Keep a 40 mm hinge pin from creeping out of a robot's link arm or turning in it.

- The pin's end lies flush with a milled face on the arm.
- In the pin's end are two M8 threads, 12 mm either side of its centre.
- In the face are two more M8 threads on the same line, 33 mm either side of the centre.
- The milled seat leaves room for 50 × 90 mm with corners of 24 mm radius, the long way along that line.
- The cylinder on the pin pulls square to it, so only stray side forces, bearing friction and vibration reach this part.
- The pin must come out for service with common tools.
- Spray and release agent; 400 a year.

One flat strap does it: two screws hold it to the arm and two hold the pin to the strap, so the pin can neither slide nor turn. The forces are small, so S235 is enough, laser-cut 6 mm thick so that it stays flat under the M8 heads.

Four 9 mm holes lie in one line, at 12 and 33 mm from the centre. The heads are 13 mm across, which leaves 8 mm between neighbours for a tool. At 44 × 84 mm with 21 mm corners, the outline keeps 4.5 mm of metal beyond the outer holes and stays 3 mm inside the seat all round.

It is tumbled to break the edges and zinc-plated against the spray. To free the pin, four screws come out, and a puller in the pin's own threads draws it.

The part in build123d (millimetres):

```python
"""Pin plate."""

import math
from collections import namedtuple
from build123d import *

STOCK = 3  # machining stock on castings
LEAD = 0.8  # lead-in chamfer
BREAK, BRUSHED = 0.5, 0.3  # by which cut edges are broken where a hand meets them: by a chamfer mill, and on the deburring brush
CLEARANCE = {3: 3.4, 4: 4.5, 5: 5.5, 6: 6.6, 8: 9, 10: 11, 12: 13.5, 16: 17.5, 24: 26}
Holes = namedtuple("Holes", "name at spots d depth pitch through ream", defaults=(0, False, False))
Post = namedtuple("Post", "name at d depth outer")  # a spigot, cut from its end
Ledge = namedtuple("Ledge", "name at d outer height")  # the back of a flange, cut from its other side
Groove = namedtuple("Groove", "name at d width")  # in a bore, below the plane
Flat = namedtuple("Flat", "name at width height above radius", defaults=(STOCK + 3, 10))
Notch = namedtuple("Notch", "name at length depth", defaults=(2,))  # a V of 90 degrees along the plane's x axis
Mouths = namedtuple("Mouths", "name at spots d")  # of holes, countersunk to break their edges


def front(x, y=0, z=0):
    return Plane((x, y, z), x_dir=(0, 1, 0), z_dir=(1, 0, 0))


def pilot_d(holes):
    return round(holes.d - holes.pitch + 0.001, 1)


def drill_depth(holes):
    return holes.depth + (0 if holes.through else 3 * holes.pitch)


def face_of(points, radius=0):
    """A closed outline; a point's third number is its own corner radius."""
    face = Face(Wire.make_polygon([p[:2] for p in points]))
    for p in points:
        if r := p[2] if len(p) > 2 else radius:
            face = face.fillet_2d(r, [min(face.vertices(), key=lambda v: math.dist((v.X, v.Y), p[:2]))])
    return face if face.normal_at().Z > 0 else -face


def oblong(width, height, radius=0, x=0, y=0):
    return face_of([(x + u * width / 2, y + v * height / 2) for u, v in ((1, 1), (-1, 1), (-1, -1), (1, -1))], radius)


def disc(d, x=0, y=0):
    return Face(Wire.make_circle(d / 2, Plane((x, y, 0))))


def spun(profile, at=Plane.XY):
    """A half section of (radius, height) points, turned about the plane's normal."""
    return Solid.revolve(face_of(profile).moved(Plane.XZ.location), 360, Axis.Z).moved(at.location)


def pad(face, z0, z1, at=Plane.XY, mode=Mode.ADD):
    faces = face if isinstance(face, list) else [face]
    extrude([f.moved(at.offset(z0).location) for f in faces], z1 - z0, dir=at.z_dir, mode=mode)


def hole_section(h):
    if h.through:
        return [(0, 0.5), (h.d / 2, 0.5), (h.d / 2, -h.depth - 0.5), (0, -h.depth - 0.5)]
    r, deep = pilot_d(h) / 2 if h.pitch else h.d / 2, drill_depth(h)
    thread = [(h.d / 2, -h.depth), (r, -h.depth)] if h.pitch else []
    return [(0, 0.5), (h.d / 2, 0.5), *thread, (r, -deep), (0, -deep - r * math.tan(math.radians(31)))]


def led_in(s, k):
    """The first bore of a seat has a lead-in, and so has each one under a wide shoulder."""
    return s.lead > 0 and (k == 1 or k > 1 and s.steps[k - 1][0] - s.steps[k][0] > 14)


def seat_section(s):
    points, level = [(0, s.above)], s.above
    for k, (d, depth) in enumerate(s.steps):
        points += [(d / 2 + s.lead, level), (d / 2, level - s.lead)] if led_in(s, k) else [(d / 2, level)]
        level = -depth
        points.append((d / 2, level))
    return [p for p, q in zip(points, points[1:] + [(0, level)]) if math.dist(p, q) > 1e-6] + [(0, level)]


def cutters(f):
    if isinstance(f, Flat):
        return [Solid.extrude(oblong(f.width, f.height, f.radius), (0, 0, f.above)).moved(f.at.location)]
    if isinstance(f, Notch):
        return [Solid.extrude(face_of([(0, -f.depth), (f.depth + 1, 1), (-f.depth - 1, 1)]).moved(front(-f.length / 2).location), (f.length, 0, 0)).moved(f.at.location)]
    if isinstance(f, Post):
        return [spun([(f.d / 2 - LEAD - 1, 1), (f.d / 2, -LEAD), (f.d / 2, -f.depth), (f.outer / 2, -f.depth), (f.outer / 2, 1)], f.at)]
    if isinstance(f, Groove):
        return [spun([(0, 0), (f.d / 2, 0), (f.d / 2, -f.width), (0, -f.width)], f.at)]
    if isinstance(f, Ledge):
        return [spun([(f.d / 2, 0), (f.outer / 2, 0), (f.outer / 2, f.height), (f.d / 2, f.height)], f.at)]
    if isinstance(f, Mouths):
        tool = spun([(0, 1), (f.d / 2 + BREAK + 1, 1), (f.d / 2 - 1, -BREAK - 1), (0, -BREAK - 1)])
    else:
        tool = spun(hole_section(f) if isinstance(f, Holes) else seat_section(f))
    return [tool.moved(f.at.location * Pos(x, y)) for x, y in f.spots]


def machine(*features):
    """Cuts the faces and seats, then the holes."""
    for drilled in (False, True):
        if tools := [tool for f in features if isinstance(f, Holes) == drilled for tool in cutters(f)]:
            add(tools, mode=Mode.SUBTRACT)


LUG_SPOTS = [(0, 33), (0, -33)]
PIN_HOLES = [(0, 12), (0, -12)]
Sheet = namedtuple("Sheet", "t flat bends holes", defaults=((), ()))
K_FACTOR = 0.38


def allowance(t, angle):
    return math.radians(abs(angle)) * (t + K_FACTOR * t)


def pierced(face, *cutouts):
    return Face(face.outer_wire(), [c.outer_wire() for c in cutouts])


def cut_edges(t):
    """Where the narrow faces that the laser leaves meet the two sides of a sheet."""
    narrow = faces().filter_by(lambda face: 2 * face.area < t * sum(edge.length for edge in face.edges()))
    sides = (faces() - narrow).edges()
    return [edge for edge in narrow.edges() if edge in sides]


def fold(sheet, brushed=False):
    """brushed: a blank that is too large to tumble has its edges broken on the deburring brush."""
    t = sheet.t
    strip = lambda x0, x1: (sheet.flat & oblong(abs(x1 - x0), 4000, x=(x0 + x1) / 2)).faces()
    ends = []
    for side in (1, -1):
        bends = [(x, angle) for x, angle in sheet.bends if x * side > 0]
        edges = [x - side * allowance(t, angle) / 2 for x, angle in bends] + [side * 2000]
        ends.append((side, bends, edges))
    pad(list(strip(ends[0][2][0], ends[1][2][0])), 0, t)
    for side, bends, edges in ends:
        place = Location()
        for (x, angle), start, stop in zip(bends, edges, edges[1:]):
            zone = Compound(strip(start, 2 * x - start)).bounding_box()
            centre = Vector(start, 0, 2 * t if angle > 0 else -t)
            axis = Axis(centre, (0, -side * math.copysign(1, angle), 0))
            add(Solid.revolve(oblong(zone.size.Y, t, 0, zone.center().Y, t / 2).moved(front(start).location), abs(angle), axis).moved(place))
            place = place * Pos(centre) * Rot(0, -side * angle, 0) * Pos(-centre) * Pos(2 * (start - x), 0)
            pad(list(strip(2 * x - start, stop)), 0, t, Plane(place))
    if brushed:
        chamfer(cut_edges(t), BRUSHED)
    machine(*sheet.holes)


PIN_PLATE_T = 6
PIN_PLATE = Sheet(PIN_PLATE_T, pierced(oblong(44, 84, 21), *(disc(CLEARANCE[8], x, y) for x, y in PIN_HOLES + LUG_SPOTS)))

with BuildPart() as plate:
    fold(PIN_PLATE)

result = plate.part
```
